Two of these carry the flange drive through a robot's wrist, one at each end of a short gear train. Each links a mitre gear to a spur gear.

Heights are along the shaft, from the point where the mitre gears' axes cross.

1. The mitre gear has a 15 mm bore with a 5 mm keyway. Its back, with its shim, is at 39.
2. Two bearings, 15 mm in bore and 18 wide, fill 39 to 57 and 68 to 86, with a loose spacer between. Their inner rings must be clamped together.
3. The mating spur gear has 27 teeth of module 2 and 20 degrees, lies between 89 and 103, and runs 54 mm away.
4. A cover closes the space at 107. The mating mitre shaft ends 16 mm from the crossing point. The bearings' housing ends at 86; round one of the two shafts, its four screw heads, 7 mm across on a 66 mm circle, rise to 90.
5. Torque is up to 38 N m either way, at 2,000 rpm, in grease.
6. 6,000 a year are needed, two per robot.

A separate gear on a 15 mm shaft would need its own key and retainer in a space that ends at 107, so gear and shaft are one piece. It is turned from 16MnCr5, hobbed, case-hardened, and ground where the bearings and mitre gear sit.

The centres fix 27 teeth. At 38 N m the tooth force is 38 / 0.027 = 1.4 kN, or 1,400 / (14 × 2) = 50 MPa before the form factor.

A collar 19 mm across and 3 mm long stands between shaft and teeth. It touches only the bearing's inner ring and holds the teeth clear of the housing. The screw heads rise 1 mm past the start of the teeth, but leave 66 - 7 = 59 mm between them, so the teeth, 58 mm across the tips, pass with 0.5 mm all round. When the mitre gear is pressed on from the other end, it clamps both rings and the spacer against this collar.

The keyseat is 3 mm deep. On the 12 mm core that it leaves, the torque gives 16 × 38,000 / (π × 12³) = 112 MPa of shear. The shaft ends at 16, level with the mating one.

The part in build123d (millimetres):

```python
"""Cross pinion."""

import math
from typing import NamedTuple
from build123d import *

LEAD_IN = 0.5
RUN_IN = 0.3  # a cut begins this far outside its face
PITCH = {3: 0.5, 4: 0.7, 5: 0.8, 6: 1, 8: 1.25, 10: 1.5, 12: 1.75, 16: 2, 20: 2.5, 30: 2}
KEYS = {5: (5, 3), 6: (6, 3.5), 10: (8, 5)}  # DIN 6885: width: height, depth in the shaft
PRESSURE = math.radians(20)  # of gear teeth and splines
CUT = Mode.SUBTRACT


def spot(axis, h, u=0, v=0):
    """The point at h along an axis; u and v are its other two coordinates, in the order x, y, z."""
    return Vector(*{"X": (h, u, v), "Y": (u, h, v), "Z": (u, v, h)}[axis[-1]])


def way(name):
    return spot(name, -1 if name[0] == "-" else 1)


def polar(radius, degrees, centre=(0, 0)):
    return (centre[0] + radius * math.cos(math.radians(degrees)), centre[1] + radius * math.sin(math.radians(degrees)))


def box(u0, u1, v0, v1, radius=0):
    return [(u0, v0, radius), (u1, v0, radius), (u1, v1, radius), (u0, v1, radius)]


def outline(corners, place):
    """A sketch through corners (u, v) or (u, v, radius); place gives each its point in space."""
    points = [place(*corner[:2]) for corner in corners]
    turns = []
    for k, corner in enumerate(corners):
        here, radius = points[k], corner[2] if len(corner) > 2 else 0
        if not radius:
            turns.append([here])
            continue
        back, on = (points[k - 1] - here).normalized(), (points[(k + 1) % len(points)] - here).normalized()
        half = math.acos(back.dot(on)) / 2
        crown = here + (back + on).normalized() * (radius / math.sin(half) - radius)
        turns.append([here + back * (radius / math.tan(half)), crown, here + on * (radius / math.tan(half))])
    edges = []
    for turn, following in zip(turns, turns[1:] + turns[:1]):
        if len(turn) == 3:
            edges.append(Edge.make_three_point_arc(*turn))
        if (following[0] - turn[-1]).length > 1e-6:
            edges.append(Edge.make_line(turn[-1], following[0]))
    return Face(Wire(edges))


def sketch(corners, axis, h):
    return outline(corners, lambda u, v: spot(axis, h, u, v))


def spin(profile, axis="Z", centre=(0, 0), mode=Mode.ADD):
    """Revolves a half section, (radius, height) or (radius, height, fillet), about an axis."""
    section = outline(profile, lambda r, h: spot(axis, h, centre[0] - r, centre[1]))
    revolve(section, Axis(spot(axis, 0, *centre), spot(axis, 1)), mode=mode)


class Cut(NamedTuple):
    """A machined feature. The tool comes from the side named, enters at start and stops at end.

    face: a flat, d across or (width, height)     seat: a bore that fits, with a lead-in     room: a clearance bore
    drill, tap, ream: holes                       sink: a counterbore or spot face           slot: (width, height, corner)
    spigot: a flat, d across, round a pilot whose diameter stands under cored     flange: the same round a wall, without a lead-in
    back: the far face of a flange, d across, turned away from start to end as far in as the diameter under cored
    """
    kind: str
    name: str
    side: str
    spots: list
    start: float
    end: float
    d: float | tuple
    cored: float = 0  # the opening that is there already


def cutter(cut):
    """What one feature takes away, with its mouth on the origin and its depth along -Z."""
    depth = abs(cut.end - cut.start)
    if isinstance(cut.d, tuple):
        w, h, corner = (*cut.d, 0)[:3]
        return Solid.extrude(sketch(box(-w / 2, w / 2, -h / 2, h / 2, corner), "Z", RUN_IN), (0, 0, -depth - RUN_IN))
    if cut.kind == "spigot":
        r = cut.cored / 2
        ring = [(r - LEAD_IN - RUN_IN, RUN_IN), (cut.d / 2, RUN_IN), (cut.d / 2, -depth), (r, -depth), (r, -LEAD_IN)]
        return Solid.revolve(sketch(ring, "Y", 0), 360, Axis.Z)
    if cut.kind == "flange":
        return Solid.revolve(sketch(box(cut.cored / 2, cut.d / 2, -depth, RUN_IN), "Y", 0), 360, Axis.Z)
    if cut.kind == "back":
        return Solid.revolve(sketch(box(cut.cored / 2, cut.d / 2 + RUN_IN, -depth - RUN_IN, 0), "Y", 0), 360, Axis.Z)
    r = cut.d / 2
    wall = [(r, RUN_IN), (r, -depth), (0, -depth)]
    if cut.kind == "seat":
        wall = [(r + LEAD_IN + RUN_IN, RUN_IN), (r, -LEAD_IN), *wall[1:]]
    elif cut.kind == "tap":
        pilot, deep = pilot_hole(cut)
        wall = [(r, RUN_IN), (r, -depth), (pilot / 2, -depth), (pilot / 2, -deep), (0, -deep)]
    return Solid.revolve(sketch([(0, RUN_IN), *wall], "Y", 0), 360, Axis.Z)


def pilot_hole(cut):
    """Diameter and depth of the drilled hole under a thread or a reamed hole."""
    depth = abs(cut.end - cut.start)
    if cut.kind == "ream":
        return round(cut.d - 0.2, 1), depth
    return round(cut.d - PITCH[cut.d] + 0.01, 1), depth + 3 * PITCH[cut.d]


def facing(side, h, u=0, v=0):
    """A place whose Z looks toward the side named."""
    return Location(Plane(spot(side, h, u, v), x_dir=spot(side, 0, 1, 0), z_dir=way(side)))


def machine(cuts):
    """Flats first, then bores, then holes."""
    for kinds in (("face", "back", "flange", "slot", "room"), ("seat", "spigot", "sink"), ("drill", "tap", "ream")):
        if tools := [facing(cut.side, cut.start, *at) * cutter(cut) for cut in cuts if cut.kind in kinds for at in cut.spots]:
            add(tools, mode=CUT)


class Round(NamedTuple):
    """A turned piece along Z. From start, each step is (diameter, the height at which it ends), and a cone adds its last diameter; a bore of 0 is solid."""
    start: float
    outside: list
    inside: list = []

    @property
    def end(self):
        return self.outside[-1][1]


def contour(start, steps, sign):
    """The corners (radius, height) of an outside (+1) or a bore (-1), with a lead-in on every edge that stands out."""
    corners, beyond = [], -sign * math.inf
    sizes = [(beyond, beyond), *((d, cone[0] if cone else d) for d, _, *cone in steps), (beyond, beyond)]
    for k, (_, end, *_) in enumerate(steps):
        (_, before), (low, high), (after, _) = sizes[k:k + 3]
        first, last = (d > 0 and sign * (d - other) > 4 * LEAD_IN for d, other in ((low, before), (high, after)))
        lean = LEAD_IN * (high - low) / 2 / (end - start)
        corners += [(low / 2 - sign * LEAD_IN, start), (low / 2 + lean, start + LEAD_IN)] if first else [(low / 2, start)]
        corners += [(high / 2 - lean, end - LEAD_IN), (high / 2 - sign * LEAD_IN, end)] if last else [(high / 2, end)]
        start = end
    return corners


def turn(piece, axis="Z"):
    spin(contour(piece.start, piece.outside, 1) + contour(piece.start, piece.inside or [(0, piece.end)], -1)[::-1], axis)


class Teeth(NamedTuple):
    """Involute spur teeth of 20 degrees; one tooth points along +X."""
    module: float
    count: int
    start: float
    end: float
    backlash: float = 0.12

    @property
    def tip(self):
        return self.module * (self.count + 2)

    def half_tooth(self, r):
        """Degrees from a tooth's middle to its flank, at this radius."""
        pitch = self.module * self.count / 2
        roll = math.acos(min(pitch * math.cos(PRESSURE) / r, 1))
        return math.degrees((math.pi * self.module / 2 - self.backlash) / (2 * pitch) + math.tan(PRESSURE) - PRESSURE - math.tan(roll) + roll)


def hob(teeth):
    pitch = teeth.module * teeth.count / 2
    base, root, tip = pitch * math.cos(PRESSURE), pitch - 1.25 * teeth.module, teeth.tip / 2 + 0.4

    def flank(r, middle, side):
        return Vector(*polar(r, middle + side * (180 / teeth.count - teeth.half_tooth(r))), teeth.start)

    low, gaps = max(base, root), []
    for k in range(teeth.count):
        middle = 360 * (k + 0.5) / teeth.count
        edges = [Edge.make_line(flank(r, middle, -1), flank(r, middle, 1)) for r in (root, tip)]
        for side in (-1, 1):
            edges.append(Edge.make_three_point_arc(*(flank(r, middle, side) for r in (low, 0.55 * low + 0.45 * tip, tip))))
            if low > root:
                edges.append(Edge.make_line(flank(root, middle, side), flank(low, middle, side)))
        gaps.append(Face(Wire(edges)))
    extrude(gaps, teeth.end - teeth.start, dir=(0, 0, 1), mode=CUT)


def keyseat(shaft, width, length, middle):
    return Cut("slot", "keyseat", "+X", [(0, middle)], shaft / 2 + 0.5, shaft / 2 - KEYS[width][1], (width, length + 0.2, width / 2))


GEAR_COVER_Y = 86
KEY_LENGTH = 16
CROSS_TEETH = Teeth(2, 27, 89, 103)
CROSS_PINION = Round(16, [(15, GEAR_COVER_Y), (19, CROSS_TEETH.start), (CROSS_TEETH.tip, CROSS_TEETH.end)])
CROSS_PINION_CUTS = [keyseat(15, 5, KEY_LENGTH, 28)]

with BuildPart() as pinion:
    turn(CROSS_PINION)
    machine(CROSS_PINION_CUTS)
    hob(CROSS_TEETH)

result = pinion.part
```
